- Closes one end of a vane motor and times its oil; one pattern must serve both ends. 1,200 a year.
- Datum: housing-side face; angles from a dowel. Six sealing blades stand from 30°.
- Housing, 254 across: gallery at radii 79 to 94.5, widened by 16 mm notches at radius 92.5, 9° past each blade. Sealed rings at radii 62.25 and 70.25 need the far and the near port's pressure. A drain hole opens at radius 107.95, 26°.
- Stator: scallops 12 wide at about radius 92, 8° to 13.5° past each blade.
- Rotor, 177.8 across, runs on the other face. Its spring pockets, 9 wide, radii 60.3 to 85, pass oil under the vanes, which rise until 18.5° past a blade and draw 13 l/min each.
- At radius 107.95: twelve 5/8 bolts from 15°, 15.88 dowels at 0° and 180°, 10-32 screws at 60° and 240°.
- A 106.75 shaft spline passes.
- 207 bar.

The rotor rubs on one face, so the plate is 16MnCr5, case-hardened and ground flat at 12.7 mm. It is turned, drilled and milled before hardening. Only the dowel holes are left small and ground to 15.92 mm afterwards: they have 0.04 mm of play on their pins, and hardening can shift them by more.

Six 14 mm holes, 9° past the blades, join gallery and scallops. Turned over, the same holes lie 9° before the blades and serve the pockets' other ends, so one pattern does for both.

Feed slots 6.5 mm wide at radius 80.25 join the gallery to the passing spring pockets. With the pocket's own width they stay open until 19.5°, a degree after the vane has finished rising.

Two rings of 3.5 mm holes pick up pressure from the same pockets. Those 10° before a blade carry the far port's pressure, those 13° past it the near port's.

Oil that seeps to the bolts must not build up there. A groove 5 mm wide and 1 mm deep joins their holes, widens round the dowels and leads to the drain hole.

The model, in FreeCAD:

```python
"""Timing plate. The housing lies at z = 0, the rotor at z = PLATE_T. Turned over, it serves the other ends of the pockets."""

from math import cos, radians, sin
import FreeCAD as App
import Part
from FreeCAD import Vector

HOUSING_D = 254
PLATE_T = 12.7
SHAFT_HOLE_D = 108
BOLT_R = 107.95
BOLT_HOLE_D = 16.7
BOLT_HEAD_ANGLE = 15
DOWEL_SLIP_D = 15.92
VENT_W, VENT_DEPTH, BYPASS_D = 5, 1, 20  # a groove in each timing plate leads what seeps to the bolts round the dowels and into the drain
POCKETS = 6
STATOR_VANE_ANGLE = 30
OIL_HOLE_AT, OIL_HOLE_D = (92.5, 9), 14
FEED_FROM, FEED_TO, FEED_W = (80.25, 7.5), (80.25, 14), 6.5  # oil flows in under a rising vane until a degree past the ramp's end
BALANCE_AT, BALANCE_D = ((62.25, -10), (70.25, 13)), 3.5  # the housing's inner sealed ring takes the far port's pressure, the outer one the near port's
KEEPER_ANGLE = 60
KEEPER_HOLE_D = 5.3
KEEPER_SINK_D = 9
KEEPER_SINK = 5.5

Z = Vector(0, 0, 1)


def polar_array(shape, start, count):
    return [shape.rotated(Vector(), Z, start + i * 360 / count) for i in range(count)]


def cylinders(d, height, r, start, count):
    return polar_array(Part.makeCylinder(d / 2, height, Vector(r, 0, 0)), start, count)


holes = [Part.makeCylinder(SHAFT_HOLE_D / 2, PLATE_T)]
holes += cylinders(BOLT_HOLE_D, PLATE_T, BOLT_R, BOLT_HEAD_ANGLE, 12)
holes += cylinders(DOWEL_SLIP_D, PLATE_T, BOLT_R, 0, 2)
for (r, angle), d in ((OIL_HOLE_AT, OIL_HOLE_D), *((at, BALANCE_D) for at in BALANCE_AT)):
    holes += cylinders(d, PLATE_T, r, STATOR_VANE_ANGLE + angle, POCKETS)

# each feed slot lies along the chord between its two end points
feed_r = FEED_FROM[0]
feed_mid = (FEED_FROM[1] + FEED_TO[1]) / 2
feed_half = radians(FEED_TO[1] - FEED_FROM[1]) / 2
x, y, w = feed_r * cos(feed_half), feed_r * sin(feed_half), FEED_W / 2
slot = Part.Wire([
    Part.LineSegment(Vector(x + w, -y, 0), Vector(x + w, y, 0)).toShape(),
    Part.Arc(Vector(x + w, y, 0), Vector(x, y + w, 0), Vector(x - w, y, 0)).toShape(),
    Part.LineSegment(Vector(x - w, y, 0), Vector(x - w, -y, 0)).toShape(),
    Part.Arc(Vector(x - w, -y, 0), Vector(x, -y - w, 0), Vector(x + w, -y, 0)).toShape(),
])
feed = Part.Face(slot).extrude(Vector(0, 0, PLATE_T))
holes += polar_array(feed, STATOR_VANE_ANGLE + feed_mid, POCKETS)

plate = Part.makeCylinder(HOUSING_D / 2, PLATE_T).cut(holes)

vent = Part.makeCylinder(BOLT_R + VENT_W / 2, VENT_DEPTH).cut(
    Part.makeCylinder(BOLT_R - VENT_W / 2, VENT_DEPTH)
)
bypass = cylinders(BYPASS_D, VENT_DEPTH, BOLT_R, 0, 2)

keeper_holes = cylinders(KEEPER_HOLE_D, PLATE_T, BOLT_R, KEEPER_ANGLE, 2)
keeper_sinks = cylinders(KEEPER_SINK_D, KEEPER_SINK, BOLT_R, KEEPER_ANGLE, 2)

result = (
    plate.cut(vent)
    .cut(bypass)
    .cut(keeper_holes)
    .cut(keeper_sinks)
    .removeSplitter()
)
Part.show(result)
```
